Thirteen fan blades slide into a hub from the front, and something must keep them there against a total thrust of 1.9 kN that pulls them forwards, at up to 9500 rpm. Measured forwards from the face of the hub's web, the hub has a recess 134 mm in diameter, its rim ends at 6 mm with an outside diameter of 180, and each blade's tab lies on the rim from 68 mm radius outwards, up to 8.9 mm. A shaft nut 45 mm in diameter and 7 high sits in the middle, the web has room for screws at 63 mm pitch diameter, and a plastic spinner with a 171 mm bore must be carried in front; with six fans on each aircraft, 150 are needed a year.

One turned ring can do three jobs: stop the blades, centre itself and carry the spinner. At 150 a year it is turned from 7075-T6 bar, which is light and strong for a spinning part. At the rim, 90 m/s gives a hoop stress of only 2800 × 90² = 23 MPa.

Its outer flange, 3 mm thick, stands 9 mm from the web, so it covers the blade tabs with 0.1 mm of play and doesn't clamp the plastic. A short shoulder of 133.9 mm fits the hub's recess and centres the ring, which matters for balance.

The middle is 7 mm thick and rests on the web. Four M5 screws hold it there, each with about 0.5 kN of the thrust. A 48 mm hole clears the shaft nut.

In front, a 10 mm high collar of 171 mm diameter centres the spinner. Three tapped M4 holes in it take radial screws.

The part in CadQuery (millimetres):

```python
"""Blade retainer. z points forwards, and the face of the hub's web lies at z = 52."""

import math
import cadquery as cq

HUB_D = 180
HUB_Z = (10, 58)
HUB_WEB_Z = (34, 52)
RETAINER_PCD = 63
BLADE_TAB = 3
SPINNER_Z = 64
SPINNER_SEAT = 171
RETAINER = [(24, HUB_WEB_Z[1]), (38, HUB_WEB_Z[1]), (38, 56), (66.95, 56), (66.95, HUB_Z[1] + BLADE_TAB), (HUB_D / 2, HUB_Z[1] + BLADE_TAB), (HUB_D / 2, SPINNER_Z), (SPINNER_SEAT / 2, SPINNER_Z),
            (SPINNER_SEAT / 2, 73.5), (SPINNER_SEAT / 2 - 0.5, 74), (78, 74), (78, SPINNER_Z), (63, SPINNER_Z), (63, 59), (24, 59)]


def polar(radius, degrees):
    return radius * math.cos(math.radians(degrees)), radius * math.sin(math.radians(degrees))


CLEARANCE = {3: 3.4, 4: 4.5, 5: 5.5, 6: 6.6, 8: 8.5, 10: 10.5}


def radial(radius, degrees, z):
    """A place on a cylinder, with z pointing outward."""
    return cq.Plane(origin=(*polar(radius, degrees), z), xDir=(0, 0, 1), normal=(*polar(1, degrees), 0))


SPINNER_SCREWS = [radial(HUB_D / 2 - 0.2, 360 * k / 3 + 15, SPINNER_Z + 5) for k in range(3)]


def make_blade_retainer():
    retainer = (
        cq.Workplane("XZ")
        .polyline(RETAINER)
        .close()
        .revolve(360, (0, 0, 0), (0, 1, 0))
        .copyWorkplane(cq.Workplane("XY", origin=(0, 0, 59)))
        .polarArray(RETAINER_PCD / 2, 45, 360, 4)
        .hole(CLEARANCE[5])
    )
    for screw in SPINNER_SCREWS:
        retainer = retainer.cut(cq.Workplane(screw).circle(4 / 2).extrude(-14))
    return retainer


result = make_blade_retainer()
```
